- Carries the antennas at a small quadcopter's tail and gives in a crash.
- Datum: the craft's centre, tail toward +y, deck at z = 0.
- Posts: 4 mm across, 25 mm tall, at (±10.5, 26.5), closed by a top plate.
- Video antenna: about 60 mm long, on an SMA bulkhead (6.35 mm thread, 8 mm hexagon inside). It leans back 45 degrees. Its cable comes from the front.
- Control antenna: two limp whips, 1.2 mm thick, stretched across the craft from a 12 mm wide hub.
- Another version has a 4.5 mm tube antenna lying across the craft instead, fitted without tools.
- Two 3 mm battery leads run out to the rear under the middle.
- Propellers sweep 44.5 mm round (±54.8, 54.8), between z = 15 and 20. Keep 2.5 mm away.
- Yearly need: 500.

One soft piece does it all: two post sleeves joined by a hood with 2 mm walls. The hood is open to the front and below, so the cables and battery leads pass through. It is 20 mm wide behind the sleeves and clears the blade tips by nearly 4 mm.

The hood's sloping top is the seat for the bulkhead, 2.4 mm thick with a 6.5 mm hole. TPU lets the antenna swing back in a crash instead of snapping.

The side walls run on as two hooks. Small 1.4 mm holes in their stems guide the whips. Each hook has a 4.6 mm bore with a 3.2 mm mouth below, so the 4.5 mm tube snaps in; its grip is to be tested.

Moulding parts it on the centre plane, which forms the hooks' outer faces and bores. One slide draws the hood's room, the gap between the hooks and the 4.1 mm sleeves downward, another the saddle in its top upward. The bulkhead's hole needs a core pin of its own, drawn at 45 degrees.

CAD program (FreeCAD, mm):

```python
"""Rear mount. Here z = 0 is the floor the craft stands on; the deck, the brief's datum, lies at z = 8.5."""

import math
import FreeCAD as App
import Part
from FreeCAD import Vector

ARM_T = 3.5
PLATE_T = 1.5
M2_HEAD_H = 2
POST_X, POST_Y, POST_D, POST_H = 10.5, 26.5, 4, 25
BOTTOM_Z = M2_HEAD_H
ARM_Z = BOTTOM_Z + PLATE_T
MIDDLE_Z = ARM_Z + ARM_T
DECK_Z = MIDDLE_Z + PLATE_T
TOP_Z = DECK_Z + POST_H
SLEEVE_D, SLEEVE_BORE, SLEEVE_MOUTH = 6.6, POST_D + 0.1, 5.2  # countersunk below to lead the posts in
RIM_H, RIM_D = 0.3, 5.8  # the top plate bears on a narrow rim on each sleeve
SEAT_Y, SEAT_Z, SEAT_ANGLE, SEAT_T = 36.2, 27.5, 45, 2.4
SMA_HOLE = 6.5  # SMA bulkhead, 1/4-36
HOOD_X, HOOD_END, HOOD_R, HOOD_WALL, HOOD_BLEND = 10, 41, 5, 2, 2.5  # the hood carries the seat; its walls run on as the hooks
HOOD_FLANK = [(POST_X, POST_Y, 0), (12.6, 29, 0), (HOOD_X, 31.8, 4)]  # curves in from each sleeve
HOOD_EDGE = [(35, 15.4, 0), (39, 17.2, 6)]  # its lower edge climbs from the hooks' stems: y, z, radius
DIP_DEPTH, DIP_FLAT, DIP_X, DIP_R = 1.6, 4.4, 8.6, 8  # the saddle between the posts
DIP_FRONT, DIP_CORNER = 29.6, 2.5
HOOK_X = HOOD_X - HOOD_WALL
HOOK_Y, HOOK_Z, HOOK_D, HOOK_BORE = 44.8, 12.6, 9.4, 4.6  # for the 915 MHz version's antenna; nothing is clipped in them here
HOOK_BACK = [(34, 17, 0), (35.6, 17, 0), (35.6, 14.6, 0.7), (38.6, 14.6, 6), (43.4, 17, 0)]
HOOK_UNDER = [(29.6, DECK_Z, 0), (35.5, 9.9, 14), (42.8, 9, 0), (42.8, HOOK_Z, 0), (46, HOOK_Z, 0), (46, 8.7, 0)]  # the arch under the stem, the mouth, the tip
DIPOLE_Y = 39
DIPOLE_Z = 12
DIPOLE_D = 1.2

XY = App.Rotation()
XZ = App.Rotation(Vector(1, 0, 0), 90)  # normal -y
YZ = App.Rotation(Vector(1, 1, 1), 120)  # normal +x


def outline(corners):
    """A face from corners (x, y, radius)."""
    points = [Vector(x, y, 0) for x, y, _ in corners]
    runs = []
    for k, (at, (*_, radius)) in enumerate(zip(points, corners)):
        back, on = (points[k - 1] - at).normalize(), (points[(k + 1) % len(points)] - at).normalize()
        half = math.acos(back.dot(on)) / 2
        reach = radius / math.tan(half)
        runs.append((at + back * reach, at + (back + on).normalize() * (radius / math.sin(half) - radius), at + on * reach, radius))
    edges = []
    for k, (start, middle, end, radius) in enumerate(runs):
        edges.append(Part.LineSegment(runs[k - 1][2], start).toShape())
        if radius:
            edges.append(Part.Arc(start, middle, end).toShape())
    return Part.Face(Part.Wire(edges))


def prism(face, start, length, plane=XY):
    """A face extruded along the plane's normal, from start."""
    solid = face.extrude(Vector(0, 0, length))
    solid.Placement = App.Placement(plane.multVec(Vector(0, 0, start)), plane)
    return solid


def above(placement):
    """A block on the upper side of a plane, to trim with."""
    return Part.makeBox(200, 200, 200, Vector(-100, -100, 0)).transformed(placement.toMatrix())


def cross_bore(diameter, y, z):
    return Part.makeCylinder(diameter / 2, 4 * POST_X, Vector(-2 * POST_X, y, z), Vector(1, 0, 0))


def sleeve_rim():
    return Part.makeCone(SLEEVE_D / 2, RIM_D / 2, RIM_H, Vector(0, 0, TOP_Z - RIM_H))


def sleeve_bore():
    r, mouth = SLEEVE_BORE / 2, SLEEVE_MOUTH / 2
    lead = Part.makeCone(mouth, r, mouth - r, Vector(0, 0, DECK_Z))
    return lead.fuse(Part.makeCylinder(r, POST_H - (mouth - r), Vector(0, 0, DECK_Z + mouth - r)))


SEAT = App.Placement(Vector(0, SEAT_Y, SEAT_Z), App.Rotation(Vector(1, 0, 0), -SEAT_ANGLE))


def mirrored_outline(side):
    """A face from the corners on the side of +x."""
    return outline(side + [(-x, y, r) for x, y, r in reversed(side)])


def hood_room():
    """Under the seat, open to the front and below"""
    back = HOOD_END - HOOD_WALL
    room = prism(mirrored_outline([(HOOK_X, 0, 0), (HOOK_X, back, HOOD_R - HOOD_WALL)]), 0, TOP_Z + 1)
    room = room.cut(above(SEAT * App.Placement(Vector(0, 0, -SEAT_T), App.Rotation())))
    front = prism(mirrored_outline([(HOOK_X, 0, 0), (HOOK_X, DIP_FRONT, DIP_CORNER)]), 0, TOP_Z + 1)
    return room.fuse(front).removeSplitter()


posts = [Vector(side * POST_X, POST_Y, 0) for side in (-1, 1)]
(edge_y, _, _), (_, edge_z, _) = HOOD_EDGE
tail = HOOK_Y + HOOK_D

hook = prism(outline([(HOOK_BACK[0][0], DECK_Z, 0), *HOOK_BACK, (HOOK_Y, DECK_Z, 0)]), HOOK_X, HOOD_WALL, YZ)
hook = hook.fuse(Part.makeCylinder(HOOK_D / 2, HOOD_WALL, Vector(HOOK_X, HOOK_Y, HOOK_Z), Vector(1, 0, 0))).removeSplitter()
hooks = [hook, hook.mirror(Vector(0, 0, 0), Vector(1, 0, 0))]

mount = prism(mirrored_outline([*HOOD_FLANK, (HOOD_X, HOOD_END, HOOD_R)]), DECK_Z, 2 * POST_H)
mount = mount.cut(above(SEAT))
top = max(mount.Faces, key=lambda face: face.CenterOfMass.z)
mount = mount.makeFillet(HOOD_BLEND, [edge for edge in top.Edges if edge.CenterOfMass.y > HOOD_FLANK[1][1]])
mount = mount.cut(prism(outline([(edge_y, 0, 0), *HOOD_EDGE, (tail, edge_z, 0), (tail, 0, 0)]), -2 * POST_X, 4 * POST_X, YZ))
mount = mount.cut(hood_room())
dip = mirrored_outline([(DIP_FLAT, TOP_Z - DIP_DEPTH, DIP_R), (DIP_X, TOP_Z, 0), (DIP_X, 2 * TOP_Z, 0)])
mount = mount.cut(prism(dip, -HOOD_END, HOOD_END, XZ))

sleeves = [Part.makeCylinder(SLEEVE_D / 2, POST_H, post + Vector(0, 0, DECK_Z)) for post in posts]
mount = mount.multiFuse(sleeves).removeSplitter()
mount = mount.multiFuse(hooks).removeSplitter()

under = outline([(HOOK_UNDER[0][0], 0, 0), *HOOK_UNDER, (tail, HOOK_UNDER[-1][1], 0), (tail, 0, 0)])
mount = mount.cut(prism(under, -2 * POST_X, 4 * POST_X, YZ))
mount = mount.cut(cross_bore(HOOK_BORE, HOOK_Y, HOOK_Z))
mount = mount.cut(cross_bore(DIPOLE_D + 0.2, DIPOLE_Y, DIPOLE_Z))

mount = mount.cut(above(App.Placement(Vector(0, 0, TOP_Z - RIM_H), App.Rotation())))
mount = mount.multiFuse([sleeve_rim().translated(post) for post in posts]).removeSplitter()
for post in posts:
    mount = mount.cut(sleeve_bore().translated(post))

sma_depth = SEAT_T + 0.5
sma_hole = Part.makeCylinder(SMA_HOLE / 2, sma_depth, Vector(0, 0, -sma_depth))
mount = mount.cut(sma_hole.transformed(SEAT.toMatrix()))

result = mount.removeSplitter()
Part.show(result)
```
